A wiring box runs across the top of an indoor switchgear panel and is open at the front; this visible part closes it and gives the panel's title a surface. Measured from the panel's middle, the frame's front and the ground, the box's cheeks have their inner faces at ±397.7, and their front edges run 45 forward of the frame from 2297.7 down to 2277, then slope back to 25 forward at 2220; the roof underneath is at 2220, with M8 threads at ±380, 20 back, and the box's own floor starts 34 back. A lid lies on top at 2297.7 and is held by M8 screws at ±297, 27 forward, a door whose top edge is at 2212 swings out below, and the yearly need is 500.

One strip can close the front, carry the lid's edge and reach the roof's bolts if it is bent three times, so no brackets are needed. It is laser-cut and bent from 2.28 mm DC01 and powder coated, since it is seen from the front.

The face follows the cheeks: upright for 21 mm, then sloping back to 25 forward. It is 0.3 short of the cheek at each end, so it drops in between them.

The top flange is 32 deep. That leaves the pressed M8 nuts for the lid 18 from the front face, clear of the bend, and 14 from the free edge. The bottom flange is 58 deep: it passes the roof bolts and stops 1 before the box's floor, so the underside is closed. It lies on the roof at 2220, which leaves 8 above the door as that swings.

The part in FreeCAD (millimetres):

```python
"""Title strip."""

import math
import FreeCAD as App
import Part
from FreeCAD import Vector


def grid(us, vs):
    return [(u, v) for u in us for v in vs]


def both(half, middle=0):
    return (middle - half, middle + half)


SHEET = 2.28
PLATE = 3.04
CLEAR = {3: 3.4, 4: 4.5, 5: 5.5, 6: 6.6, 8: 9, 10: 11, 12: 13.5}
CLINCH_HOLE = {4: 5.4, 5: 6.4, 8: 10.5, 10: 14}
EDGE_BREAK = 0.25
LONG_EDGE = 55
HALF = 400
HEIGHT = 2300
LV_TOP = 2220
FLANGE_BOLT_X = 380
WALL_IN = HALF - SHEET
TOP_FRONT = -45
TOP_CHIN = -25
TOP_CREASE_Z = 2277
TOP_JOINT_Y = 34
TITLE_BOLT_Y = 20
LID_BOLT_X, LID_BOLT_Y = 297, (-27, 347)


def outline(corners):
    """A face through corners (point, radius), where a radius of 0 leaves the corner sharp."""
    turns = []
    for k, (here, radius) in enumerate(corners):
        if not radius:
            turns.append([here])
            continue
        back = (corners[k - 1][0] - here).normalize()
        ahead = (corners[(k + 1) % len(corners)][0] - here).normalize()
        half = math.acos(back.dot(ahead)) / 2
        reach, crown = radius / math.tan(half), radius / math.sin(half) - radius
        turns.append([here + back * reach, here + (back + ahead).normalize() * crown, here + ahead * reach])

    edges = []
    for this, following in zip(turns, turns[1:] + turns[:1]):
        if len(this) == 3:
            edges.append(Part.Arc(*this).toShape())
        edges.append(Part.makeLine(this[-1], following[0]))
    return Part.Face(Part.Wire(edges))


def fold(start, end, path, t):
    """A strip along x, bent along a path (y, z), which follows its outside face; the inside radius is one thickness."""
    points = [Vector(start, y, z) for y, z in path]
    runs = [(b - a).normalize() for a, b in zip(points, points[1:])]
    normals = [Vector(0, -run.z, run.y) for run in runs]
    near, far = [(points[0], 0)], [(points[0] + normals[0] * t, 0)]
    for here, a, b in zip(points[1:], normals, normals[1:]):
        near.append((here, 2 * t))
        far.append((here + (a + b) * (t / (1 + a.dot(b))), t))
    near.append((points[-1], 0))
    far.append((points[-1] + normals[-1] * t, 0))
    return outline(near + far[::-1]).extrude(Vector(end - start, 0, 0))


def pierce(level, d, spots):
    """Holes through the sheet that has a face at this level."""
    return [Part.makeCylinder(d / 2, 2 * (PLATE + 1), Vector(x, y, level - PLATE - 1)) for x, y in spots]


deburr = EDGE_BREAK

top = HEIGHT - SHEET
tips = (TOP_FRONT + 32, TOP_JOINT_Y - 1)
part = fold(*both(WALL_IN - 0.3),
            [(tips[0], top), (TOP_FRONT, top), (TOP_FRONT, TOP_CREASE_Z), (TOP_CHIN, LV_TOP), (tips[1], LV_TOP)], SHEET)
part = part.cut(pierce(LV_TOP, CLEAR[8], grid(both(FLANGE_BOLT_X), [TITLE_BOLT_Y]))
                + pierce(top, CLINCH_HOLE[8], grid(both(LID_BOLT_X), LID_BOLT_Y[:1])))

# The long edges of both flange tips, and those of the sloping face at both ends, from which the chamfer runs on round the bends
cut_edges = [e for e in part.Edges if e.Length > LONG_EDGE
             and (abs(e.CenterOfMass.x) > 1 or any(abs(e.CenterOfMass.y - y) < 1e-3 for y in tips))]
result = part.makeChamfer(deburr, cut_edges)
Part.show(result)
```
